Three exposed gears turn under a cart's lift frame, and fingers or cables must not reach them from below. Design the cover; 60 a year.

Datum is the middle gear's axis and the frame's underside, y along the row, in mm.
- Gears: 160 across the tips, at y = 0 and ±155, teeth from 5 to 25 below the frame. Screw heads under them reach 43 below.
- Two bars, 15 high, stand above the datum. Their outer faces are at x = ±85, with M5 threads at y = ±140, 7.5 up.
- Past y = ±195 the frame's tubes start at the datum.
- End plates have inner faces at y = ±231, notched where the outer gears pass through. The notches are 70 wide and reach 65 below the datum; cover plates with inner faces at y = ±239 close them from outside.
- A cable tube crosses the row from y = -35 to 25, its top 105 below.

It must come off downward for greasing. It carries only its own weight.

A folded pan covers all three gears in one piece. It is laser cut from 2 mm S235, since it carries nothing but itself.

The pan is 174 wide outside, so its long sides fit over the bars' outer faces at ±85 and clear the gear tips by 5 mm. Its floor lies 4 mm under the screw heads. At 458 long it stops 2 mm short of each end plate.

The outer gears reach y = ±235, past the pan's ends. Those ends are therefore only 20 high and stop 4 mm below the teeth. The long sides are 47 high and stop 2 mm under the frame, too small a gap for a finger.

On their own, the ends leave a way in from below. The notches reach 16 mm below the pan, and from there a gap of 10 mm leads up between the pan's end and the cover plate to the teeth, only 24 mm above the pan's underside: a fingertip or a cable can get there. So a strip of the same sheet, 90 wide, hangs 20 mm below each end, flush with its outer face. It reaches 4 mm past the notch's lower edge and 10 mm past each of its sides, and leaves a gap of 2 mm. It is welded to the bend from under the floor, so that no bead stands in that gap.

Four ears, 30 wide, rise 17 mm further beside the bars. Each has a 5.5 mm hole for an M5 screw from the side, so four screws free the guard. It then sinks 56 mm and lies on the cable tube, still in the cart. Its ears stand 16 mm below the teeth there, so the gears can be greased over its sides.

The part in build123d (millimetres):

```python
"""Gear guard. z runs up from the pan's underside, which lies 49 below the frame's underside; y runs along the row of gears."""

from build123d import *

CLEAR = {3: 3.4, 4: 4.5, 5: 5.5, 6: 6.6, 8: 9, 10: 11, 16: 17.5}
TOP_Z = 350  # the frame's underside, above the ground
COVER_T = 2
PLATE_T = 8
TUBE_R = 6
TIER_W = 490
KEEL_DY = TIER_W / 2 - TUBE_R
BEARER_W = 50
BEARER_T = 15
BEARER_DX = 60
BRIDGE_Z = TOP_Z + BEARER_T
GUARD_L = 2 * (KEEL_DY - PLATE_T - COVER_T)
GUARD_W = 2 * (BEARER_DX + COVER_T) + BEARER_W
GUARD_H = 47
GUARD_END_H = 20
GUARD_Z = 301
GUARD_EAR = 30
GUARD_BOLTS = 280
STRIP_W = 90  # the strips under the pan's ends close the end plates' notches
STRIP_H = 20  # below the pan
STANDING = (Align.CENTER, Align.CENTER, Align.MIN)


def grid(length, width, x=0, y=0):
    """The four corners of a rectangle about x, y."""
    return [(x + i * length / 2, y + j * width / 2) for j in (-1, 1) for i in (-1, 1)]


def pair(pitch, x=0, y=0):
    """Two places along x."""
    return [(x - pitch / 2, y), (x + pitch / 2, y)]


def holes(spots, d, on=Plane.XY, depth=None):
    """Holes square to a plane: through, or so deep."""
    with Locations(on), Locations(*spots):
        Hole(d / 2, depth)


def folded(path, t):
    """Section in XZ of a sheet whose underside follows a path of square bends; the inside radius is one thickness."""
    path = [Vector(p) for p in path]
    ways = [(b - a).normalized() for a, b in zip(path, path[1:])]
    lefts = [Vector(-w.Y, w.X) * t for w in ways]
    upper = [path[0] + lefts[0], *(p + a + b for p, a, b in zip(path[1:], lefts, lefts[1:])), path[-1] + lefts[-1]]
    with BuildSketch(Plane.XZ) as section:
        with BuildLine():
            Polyline(*path, *upper[::-1], close=True)
        make_face()
        for under, over, a, b in zip(path[1:], upper[1:], ways, ways[1:]):
            for corner, radius in zip((under, over) if a.cross(b).Z > 0 else (over, under), (2 * t, t)):
                fillet(section.vertices().sort_by_distance(corner)[0], radius)
    return section.sketch


CORNER_GAP = 0.3


def pan_flange(turn, reach, length, height):
    """One side of the pan, with the floor from the middle out to it. Past the bend it widens, to close the corner."""
    t = COVER_T
    extrude(folded([(0, 0), (reach, 0), (reach, height)], t).rotate(Axis.Z, turn), length / 2 - 2 * t, both=True)
    with Locations(Rot(0, 0, turn)), Locations((reach - t / 2, 0, 3 * t)):
        Box(t, length - 2 * t - 2 * CORNER_GAP, height - 3 * t, align=STANDING)


GUARD_EAR_H, GUARD_HOLE_Z = BRIDGE_Z - GUARD_Z - GUARD_H, TOP_Z + BEARER_T / 2 - GUARD_Z

with BuildPart() as guard:
    for turn in (0, 180):
        pan_flange(turn, GUARD_W / 2, GUARD_L, GUARD_H)
        pan_flange(turn + 90, GUARD_L / 2, GUARD_W, GUARD_END_H)
    with Locations(Plane.XY.offset(GUARD_H)), Locations(*grid(GUARD_W - COVER_T, GUARD_BOLTS)):
        Box(COVER_T, GUARD_EAR, GUARD_EAR_H, align=STANDING)
    with Locations(Plane.XY.offset(-STRIP_H)), Locations(*((0, side * (GUARD_L - COVER_T) / 2) for side in (-1, 1))):
        Box(STRIP_W, COVER_T, STRIP_H + COVER_T, align=STANDING)  # drawn up into the bend's rounding, where it is welded
    holes(pair(GUARD_BOLTS, 0, GUARD_HOLE_Z), CLEAR[5], Plane.YZ)

result = guard.part
```
